The rear hatch of an automatic vehicle is closed by a removable cover that also carries the charging contacts. It comes off whenever the battery is changed. Take the middle of the hatch as origin, seen from outside.

- Hatch 308 wide, 192 high; the cover lies flush with the wall around it.
- Tapped M5 holes behind it at (±143, ±86).
- Contact block, 190 × 70, on the outside, centred 30 below the origin. Two Ø19 bosses pass inward at ±40 from its centre. Four M5 screws from behind hold it, at (±83, ±23) from its centre.
- A warning sounder for a standard 22.3 hole, 50 above the origin.
- The charging station presses on the block as the vehicle docks.
- Dry halls; 60 a year.

Everything mounts from the front or back of one flat face, so a flat laser-cut plate is enough. I use 2 mm DC01. It needs no bends, because the block spreads the docking push over 190 × 70 and four corner screws hold the edges.

The plate is 306 × 190, which leaves 1 mm all round, so it comes out without catching after repainting. Screws go in from outside through 5.5 holes, so nobody has to reach behind it.

The bosses get 20 mm holes, half a millimetre clear a side. The block's own four screws locate it, and the insulating bosses take no load from the sheet's edge. The sounder sits above the block, in its 22.3 hole.

The model, in FreeCAD:

```python
"""Charge plate."""

import FreeCAD as App
import Part
from FreeCAD import Vector

SHEET = 2
HATCH_H = 192
BUTTON_HOLE = 22.3
HATCH_W, HATCH_GAP, HATCH_SCREW_X, HATCH_SCREW_Y = 308, 1, 143, 86
CHARGE_PITCH = 80
CHARGE_DROP = 30
SOUNDER_RISE = 50
CHARGE_SCREWS = [(x, y) for x in (-83, 83) for y in (-23, 23)]
CLEAR = {3: 3.4, 4: 4.5, 5: 5.5, 6: 6.6, 8: 9, 10: 11, 12: 13.5}  # ISO 273 medium


def four(x, y):
    return [(sx * x, sy * y) for sx in (-1, 1) for sy in (-1, 1)]


def spread(places, points):
    """The points of a pattern at each of the places (x, y)."""
    return [(px + x, py + y) for px, py in places for x, y in points]


HATCH_SCREWS = four(HATCH_SCREW_X, HATCH_SCREW_Y)


def bore(shape, d, start, end, at):
    rods = [Part.makeCylinder(d / 2, end - start, Vector(x, y, start)) for x, y in at]
    return shape.cut(rods)


def hatch():
    width, height = HATCH_W - 2 * HATCH_GAP, HATCH_H - 2 * HATCH_GAP
    sheet = Part.makeBox(width, height, SHEET, Vector(-width / 2, -height / 2, -SHEET))
    corners = [e for e in sheet.Edges if e.BoundBox.ZLength > SHEET / 2]
    sheet = sheet.makeFillet(2, corners)
    return bore(sheet, CLEAR[5], -SHEET, 0, HATCH_SCREWS)


CHARGE_PADS = [(s * CHARGE_PITCH / 2, 0) for s in (-1, 1)]

plate = hatch()
plate = bore(plate, 20, -SHEET, 0, spread([(0, -CHARGE_DROP)], CHARGE_PADS))
plate = bore(plate, CLEAR[5], -SHEET, 0, spread([(0, -CHARGE_DROP)], CHARGE_SCREWS))
plate = bore(plate, BUTTON_HOLE, -SHEET, 0, [(0, SOUNDER_RISE)])

result = plate
Part.show(result)
```
